Please design the tell-tale that shows through a fuse's front window while the fuse is intact and leaves it when the fuse has blown. 60,000 a year.

Heights are from the window's centre.
- Window: 5.5 mm across, opening into a vertical channel 9 mm wide and 2 mm deep, with its floor at -3.55 mm.
- End plate: underside at 31.5 mm, 2 mm thick, with a slot 6 mm wide above the channel.
- Lifting spring: a live steel tongue, 2.6 mm wide and 0.12 mm thick, comes from the rear. Its top is at 31.92 mm. It tilts by up to about 27 degrees as it rises, and lifts with 1.5 N at most.

The part must rise 6.5 mm, stop by itself under the plate and stay there. It must not bring the spring's voltage to the window. It is dropped in blind from above during assembly, and lives beside warm ceramic.

Because the tongue is live, the flag is plastic: red, flame-retardant PBT with glass fibre. It is moulded flat and 1.2 mm thick, with everything open in the direction of pull.

The lower part is 8 mm wide. It covers the 5.5 mm window and runs freely in the 9 mm channel. It ends in shoulders at 25 mm, so they meet the plate after exactly 6.5 mm. A 5 mm stem goes on through the slot.

The eye in the stem is 3 mm wide and 0.5 mm high, with a 1.2 mm bar above it for the tongue to lift. It flares 30 degrees toward the rear, where the tilting tongue needs room. The bottom end is bevelled to find the channel.

Raised, the lower edge stands at 2.95 mm and the window ends at 2.75 mm. That 0.2 mm is slim, and should be checked on fired bodies.

The model, in CadQuery:

```python
"""Flag. Lies along y, from the window's middle, face up; its shoulders stop under the top plate."""

from math import radians, tan
import cadquery as cq

LUG_GAP = 63  # between the inner faces of the fuse's two end plates; the window's centre is midway
WINDOW_D = 5.5
PLATE_T = 2
LEAF_T = 0.12
KNEE_R = 0.5
TONGUE_DROP = 0.7
FLAG_W, FLAG_T, STEM_W, FLAG_COVER, FLAG_LEAD = 8, 1.2, 5, 0.8, 0.6
EYE_W, EYE_H, EYE_BAR, EYE_FLARE = 3, 0.5, 1.2, 30
STROKE = 6.5
PLATE_Z = LUG_GAP / 2
FACE_Z = PLATE_Z + PLATE_T
FLOOR_Z = -WINDOW_D / 2 - FLAG_COVER
HOOK_Z = FACE_Z + LEAF_T - 2 * KNEE_R - TONGUE_DROP

up, face, sill = (True, False, True), FLAG_T / 2, HOOK_Z - EYE_H
shoulder = PLATE_Z - STROKE

stem = cq.Workplane("XY", origin=(0, shoulder, 0)).box(
    STEM_W, HOOK_Z + EYE_BAR - shoulder, FLAG_T, centered=up
)

# the eye flares to the back, where the tongue tilts
eye = (
    cq.Workplane("YZ")
    .polyline([
        (HOOK_Z, -face),
        (HOOK_Z, face),
        (sill, face),
        (sill - FLAG_T * tan(radians(EYE_FLARE)), -face),
    ])
    .close()
    .extrude(EYE_W / 2, both=True)
)

flag = (
    cq.Workplane("XY", origin=(0, FLOOR_Z, 0))
    .box(FLAG_W, shoulder - FLOOR_Z, FLAG_T, centered=up)
    .edges("|Z and <Y")
    .chamfer(2 * FLAG_LEAD)
    .union(stem)
    .cut(eye)
    .edges("<Y")
    .edges("<Z")
    .chamfer(FLAG_LEAD)  # leads it into the channel
)

result = flag
```
